A mower should notice when it starts to rain. Two metal points on its lid do this: a drop that bridges them lets a tiny current pass. Design the point; both are the same.

- Datum: the lid's upper face, z up.
- Each sits in a hole of 3.16 mm, 7.6 mm deep, with a 0.3 mm bevel at the top. The holes are 9 mm apart.
- The points are glued in, and the glue must keep hosed water out.
- Underneath, a push-on sleeve for a 3 mm pin connects the wire. It needs at least 4 mm to grip.
- No load beyond pushing on the sleeve and a wipe with a cloth.
- Always outdoors, with fertiliser dust and a small direct voltage across wet metal.

40,000 a year.

Wet metal under voltage corrodes, and a plated surface would wear through under the cloth. So the pin is solid stainless steel, of grade 316. The commoner 304 isn't good enough here: fertiliser dust can bring chlorides, and these pit 304, most of all on the point that is the positive pole. The molybdenum in 316 resists pitting better, and its wire can be cold headed too. Even 316 can pit slowly under a steady voltage, so the mower should switch the voltage on only for short readings. A plain headed pin is what cold heading makes in one blow from wire, with hardly any waste, which suits 40,000 a year.

The head is 6 mm across and 1.2 mm high. With the holes 9 mm apart, that leaves a 3 mm gap for a drop to bridge. The head also covers the hole's bevel, which holds a ring of glue as the seal, and its rim is bevelled so that a cloth doesn't catch.

The shank is 3 mm, which leaves 0.08 mm all round for glue. It is 12 mm long: 7.6 mm in the lid and 4.4 mm below it for the sleeve. A 0.4 mm bevel on the tip helps the pin into the hole and the sleeve on to the pin.

The model, in build123d:

```python
"""Rain electrode, cold headed from stainless steel 316 wire."""

from build123d import *

ELECTRODE = dict(r=1.5, head_r=3, head=1.2, length=12)


def profile(*points):
    """A half section (radius, z), to be revolved about z."""
    return Face(Wire.make_polygon([(r, 0, z) for r, z in points]))


e = ELECTRODE
with BuildPart() as pin:
    revolve(profile((0, e["head"]), (e["head_r"] - 0.5, e["head"]), (e["head_r"], e["head"] - 0.5), (e["head_r"], 0), (e["r"], 0), (e["r"], 0.4 - e["length"]), (e["r"] - 0.4, -e["length"]), (0, -e["length"])), Axis.Z)

result = pin.part
```
